Needed 1,500 times a year: the hollow shaft of a robot joint's motor, which turns at 3,030 rpm round a slow 8.59 mm tube, with 0.28 N m from the motor, 0.25 N m from the brake and up to 24 N of thrust. Measured rearward from the front face of the wave generator (bore 12, 5 long, with a 16 mm recess 2.3 deep in front for its retainer), it carries a rubbing 17 mm seal at 5.6 to 8.6, a bearing of bore 15 at 9.4 to 14.4 with a snap ring close behind it (1.2 thick, on a 14.4 mm groove floor) that passes on forward thrust, a bonded rotor of bore 14 at 17.9 to 29.9, a bearing of bore 12 at 30.6 to 35.6, a brake hub with an 11.1 mm bore and flats 10.2 apart at 41.4 to 46.2, and an encoder hub of bore 11 up to 51.7. Everything behind the seal goes on from the rear.

Since the pieces go on from the rear, the diameters fall that way from the 17 mm seal land: 15.005 and 12.005 mm for the bearings, 13.96 for the bonded rotor, 10.99 for the tail. Reliefs of 0.1 mm let each bearing slide to its seat before it presses. The wave generator goes on from the front, on a 12.02 mm press seat, and a snap ring groove in its recess secures it.

The 9 mm bore leaves 0.2 mm round the tube. Two flats, 10.1 mm apart, drive the brake hub and give the encoder hub's screw a seat. The wall there is only 0.55 mm, yet 0.25 N m gives about 250 / (2 × 75 × 0.55) = 3 MPa of shear.

I turn it from hardened and tempered 42CrMo4, induction-harden the land against the seal's wear, and grind all seats in one set-up to keep rotor and bearings in line.

The part in FreeCAD (millimetres):

```python
"""Motor shaft. z = 0 is the wave generator's front face, and +z points to the rear.

The _AT values and SHAFT_END count from the joint's output face, 3.6 mm ahead of z = 0.
"""

import FreeCAD as App
import Part
from FreeCAD import Vector

EDGE, LEAD_IN = 0.2, 0.3
BOND_PLAY = 0.04
PRESS = 0.02
CLOSE_PLAY = 0.01  # on the tail, where the encoder hub is centred
LIGHT_PRESS = 0.005
CAM_BORE = 12
CAM_W = 5
CAM_AT = 3.6
CAM_RECESS = 2.3
SHAFT_SEAL = (17, 23, 3)
FRONT_BEARING, FRONT_BEARING_AT = (15, 24, 5), 13  # 6802
REAR_BEARING, REAR_BEARING_AT = (12, 21, 5), 34.2  # 6801
CAM_RING = (11.4, 13.6, 1)
SHAFT_RING = (14.4, 17.9, 1.2)
CAM_GROOVE_W, RING_GROOVE_W = 1.1, 1.3
STATOR_AT = 21.5
ROTOR_BORE = 14
SHAFT_BORE = 9
SHAFT_TAIL_D = 11
TAIL_FLATS = 10.2
FLATS_PLAY = 0.1
SHAFT_RELIEF = 0.1  # under a journal, where its bearing only passes
BRAKE_HUB_AT = 45
SHAFT_END = 55
JOURNAL_1, JOURNAL_2, SHAFT_L = FRONT_BEARING_AT - CAM_AT, REAR_BEARING_AT - CAM_AT, SHAFT_END - CAM_AT
CAM_GROOVE, SHAFT_GROOVE, ROTOR_STOP, HUB_STOP = CAM_RECESS - CAM_GROOVE_W, JOURNAL_1 + FRONT_BEARING[2], STATOR_AT - CAM_AT, BRAKE_HUB_AT - CAM_AT
CAM_SEAT_D, JOURNAL_1_D, JOURNAL_2_D, TAIL_SEAT_D = CAM_BORE + PRESS, FRONT_BEARING[0] + LIGHT_PRESS, REAR_BEARING[0] + LIGHT_PRESS, SHAFT_TAIL_D - CLOSE_PLAY
SHAFT_OUT = [
    (CAM_BORE - SHAFT_RELIEF, 0, EDGE), (CAM_BORE - SHAFT_RELIEF, CAM_GROOVE), (CAM_RING[0], CAM_GROOVE), (CAM_RING[0], CAM_RECESS), (CAM_SEAT_D, CAM_RECESS),
    (CAM_SEAT_D, CAM_W), (SHAFT_SEAL[0], CAM_W, EDGE), (SHAFT_SEAL[0], JOURNAL_1, LEAD_IN), (JOURNAL_1_D, JOURNAL_1), (JOURNAL_1_D, SHAFT_GROOVE),
    (SHAFT_RING[0], SHAFT_GROOVE), (SHAFT_RING[0], SHAFT_GROOVE + RING_GROOVE_W), (FRONT_BEARING[0] - SHAFT_RELIEF, SHAFT_GROOVE + RING_GROOVE_W),
    (FRONT_BEARING[0] - SHAFT_RELIEF, ROTOR_STOP, EDGE), (ROTOR_BORE - BOND_PLAY, ROTOR_STOP), (ROTOR_BORE - BOND_PLAY, JOURNAL_2, LEAD_IN),
    (JOURNAL_2_D, JOURNAL_2), (JOURNAL_2_D, JOURNAL_2 + REAR_BEARING[2]), (REAR_BEARING[0] - SHAFT_RELIEF, JOURNAL_2 + REAR_BEARING[2] + 0.5),
    (REAR_BEARING[0] - SHAFT_RELIEF, HUB_STOP), (TAIL_SEAT_D, HUB_STOP), (TAIL_SEAT_D, SHAFT_L, LEAD_IN)]
SHAFT_IN = [(SHAFT_BORE, 0, LEAD_IN), (SHAFT_BORE, SHAFT_L, EDGE)]


def corners(outside, inside):
    """The corners round a turned piece's half section, with its chamfers cut."""
    loop = [*outside, *reversed(inside)]
    points = [Vector(p[0] / 2, 0, p[1]) for p in loop]
    result = []
    for k, (point, given) in enumerate(zip(points, loop)):
        beside = (points[k - 1], points[(k + 1) % len(loop)])
        result += [point + (p - point).normalize() * given[2] for p in beside] if len(given) > 2 else [point]
    return result


def half_section(outside, inside):
    points = corners(outside, inside)
    return Part.Face(Part.makePolygon(points + points[:1]))


shaft = half_section(SHAFT_OUT, SHAFT_IN).revolve(Vector(0, 0, 0), Vector(0, 0, 1), 360)

# two flats drive the brake hub, and one takes the encoder hub's set screw
flat_x = (TAIL_FLATS - FLATS_PLAY) / 2
for x in (flat_x, -flat_x - SHAFT_TAIL_D):
    shaft = shaft.cut(Part.makeBox(SHAFT_TAIL_D, 2 * SHAFT_TAIL_D, SHAFT_L - HUB_STOP, Vector(x, -SHAFT_TAIL_D, HUB_STOP)))

result = shaft
Part.show(result)
```
